- What it does: the glossy black face of a robot-head desk vacuum, flush with the white ABS dome round it.
- Datum: centre of the dome's lower edge; front is −y.
- Dome surface: radius 37.9 at the base, 31.5 high, slightly fuller than an ellipse.
- Recess in the dome: 1 mm deep, open at the bottom. Its edge runs from a bearing of 47.25° each side at the base, out to 48.75° at 20° elevation, over two brows at about 37.75°, with a dip to 34.75° in the middle.
- Holes in the recess: 2.2 mm, along y, at (x ±18, z 5) and (x ±12, z 16), through 1 mm of wall.
- The body's rim covers the lowest 2 mm.
- Handled daily indoors; no working load.
- 100,000 needed each year.

A separate black moulding gives a sharp colour edge without painting. I use ABS from a polished cavity, the same plastic as the dome it is bonded to, and put the gate on the lower edge, which the body's rim hides.

The shell is 1 mm thick to lie flush in its recess and follows the dome's curve. Its edge is set back 0.25° from the recess, about 0.17 mm, so the gap looks even and the part still drops in.

Four 2 mm pegs locate it while the adhesive sets. They all point along y, so the visor goes on in one straight push and the mould needs no slide for them. They stand 1.4 mm behind the shell, enough to pass through the 1 mm wall. The side edges point at the dome's centre and so open toward the front, which also suits a straight push.

Each peg has a 1 mm hole down its middle, along y, from its end to the back of the shell. A solid peg would be 2 mm thick, where a 1 mm shell with a glossy face allows about 0.6 mm, and would leave a sink mark in the front. The hole leaves a wall of 0.5 mm and the same fit in the dome.

The model, in build123d:

```python
"""Visor. Origin: the centre of the dome's lower edge. It is bonded in its recess from outside; four pegs locate it, and the body's rim laps over its lower edge."""

import functools
import math
from build123d import *

DOME_R = 37.9
DOME_H = 31.5
DOME_FULLNESS = 0.77  # weight of the conic; 0.71 would be an ellipse
VISOR_EDGE = [(47, 0), (47.5, 10), (48.5, 20), (48, 29), (44, 34.5), (36, 37), (27, 37.5), (14, 36), (0, 34.5)]  # bearing and elevation from the dome's centre
DRAFT = 1
VISOR_T = 1
VISOR_PEGS, VISOR_PEG_D, VISOR_PEG_DEPTH = [(side * x, z) for side in (1, -1) for x, z in ((18, 5), (12, 16))], 2, 2.4
VISOR_PEG_CORE_D = 1  # hole up to the shell's back; the thin wall that it leaves keeps sink marks off the face


def lean(height, angle=DRAFT):
    return height * math.tan(math.radians(angle))


@functools.cache
def dome_skin(depth=0):
    """The solid dome, or what lies more than a depth under its face."""
    radius, height = DOME_R - depth, DOME_H - depth
    with BuildPart() as skin:
        with BuildSketch(Plane.YZ):
            with BuildLine():
                Bezier((radius, 0), (radius, height), (0, height), weights=[1, DOME_FULLNESS, 1])
                Polyline((0, height), (0, 0), (radius, 0))
            make_face()
        revolve(axis=Axis.Z)
    return skin.part


def visor_outline(distance, grow=0):
    """The visor's edge as cast from the dome's centre on a plane in front of it."""
    half = [(lean(distance, b + grow * bool(b)), lean(distance, (e + grow) * bool(e)) / math.cos(math.radians(b))) for b, e in VISOR_EDGE]
    edge = half + [(-x, z) for x, z in half[-2::-1]]
    with BuildSketch(Plane.XZ.offset(distance)) as outline:
        with BuildLine():
            Spline(*edge)
            Polyline(edge[-1], (edge[-1][0], -distance / 10), (edge[0][0], -distance / 10), edge[0])
        make_face()
    return outline.sketch


def visor_wedge(grow=0):
    with BuildPart() as wedge:
        loft([visor_outline(DOME_R / 3, grow), visor_outline(DOME_R + 1, grow)], ruled=True)
    return wedge.part


def visor_pegs():
    with BuildPart() as pegs:
        with BuildSketch(Plane.XZ):
            with Locations(*VISOR_PEGS):
                Circle(VISOR_PEG_D / 2)
                Circle(VISOR_PEG_CORE_D / 2, mode=Mode.SUBTRACT)
        extrude(amount=DOME_R)
        add(dome_skin(VISOR_T / 2), mode=Mode.INTERSECT)
        add(dome_skin(VISOR_PEG_DEPTH), mode=Mode.SUBTRACT)
    return pegs.part


with BuildPart() as visor:
    add(dome_skin())
    add(dome_skin(VISOR_T), mode=Mode.SUBTRACT)
    add(visor_wedge(), mode=Mode.INTERSECT)
    add(visor_pegs())

result = visor.part
```
